Needed: 100,000 a year of a magnetic core that throws a coil's 300 kHz field forward out of a sensor's plastic cap. Measure from its front plane, which rests on the cap's floor.

- Cap: six ribs on a circle of 12.7 mm centre the core. Two opposite pairs of guides, each 2.8 mm wide overall, reach inward to 5.4 mm from the axis along the full depth and must stop it turning.
- Coil former: 10.1 mm across, 4 mm long, 5 mm bore, open to the front.
- Circuit board: 1 mm thick, standing on edge across the back in line with the guides. Its front edge must seat 5.4 mm from the datum.
- The coil's two leads pass to the back, one on each side.
- Thin resin must fill every space.
- Length: 6.5 mm at most. -25 to +70 °C.

MnZn ferrite guides a 300 kHz field with little loss. It is pressed and sintered, so every opening runs along the axis and sizes must allow about 2% of scatter.

At 12.4 mm across, the core can grow to 12.65 mm and still enter the ribs. The 4.8 mm post can reach 4.9 mm inside the former's 5 mm bore. The cavity, 10.4 mm across and 4.2 mm deep, can shrink to 10.19 and 4.12 mm and still take the former.

Two slots 3.1 mm wide run right through the rim and back, inward to 3.7 mm from the axis. They key on the guides and leave a way inside them for the leads and resin. A 2 mm hole through the post ends on the cap's floor, so only the slots lead resin to the coil. The board stands across the hole's open end, and resin poured there can shut air in, which would miss the need to fill every space. The post must be pressed solid; nothing needs the hole.

The core is 5.9 mm long. A notch 1.2 mm wide and 0.5 mm deep across the back seats the board at 5.4 mm and leaves 1.2 mm of ferrite beneath. The two outer rims are chamfered 0.3 mm.

The part in OpenSCAD (millimetres):

```openscad
// Pot core.

$fn = 96;

CORNER_R = 0.3;
CORE_D = 12.4;
CORE_H = 5.9;
CAVITY_D = 10.4;
CAVITY_H = 4.2;
POST_D = 4.8;
CORE_HOLE = 2;
SLOT_W = 3.1;
SLOT_R = 3.7;
NOTCH_W = 1.2;
NOTCH_H = 0.5;
eps = 0.01;

module chamfered_cylinder(d, h, c) {
    r = d / 2;
    rotate_extrude()
        polygon([[0, 0], [r - c, 0], [r, c], [r, h - c], [r - c, h], [0, h]]);
}

module slot(length, width) {
    hull()
        for (x = [-1, 1])
            translate([x * (length - width) / 2, 0])
                circle(d = width);
}

difference() {
    chamfered_cylinder(CORE_D, CORE_H, CORNER_R);

    translate([0, 0, -eps])
        linear_extrude(CAVITY_H + eps)
            difference() {
                circle(d = CAVITY_D);
                circle(d = POST_D);
            }

    // ways for the coil's leads, the cap's guides and the resin
    translate([0, 0, -eps])
        linear_extrude(CORE_H + 2 * eps) {
            circle(d = CORE_HOLE);
            for (a = [0, 180])
                rotate(a)
                    translate([CORE_D / 2, 0])
                        slot(CORE_D - 2 * SLOT_R, SLOT_W);
        }

    // seat for the board's front edge
    translate([-CORE_D / 2, -NOTCH_W / 2, CORE_H - NOTCH_H])
        cube([CORE_D, NOTCH_W, NOTCH_H + eps]);
}
```
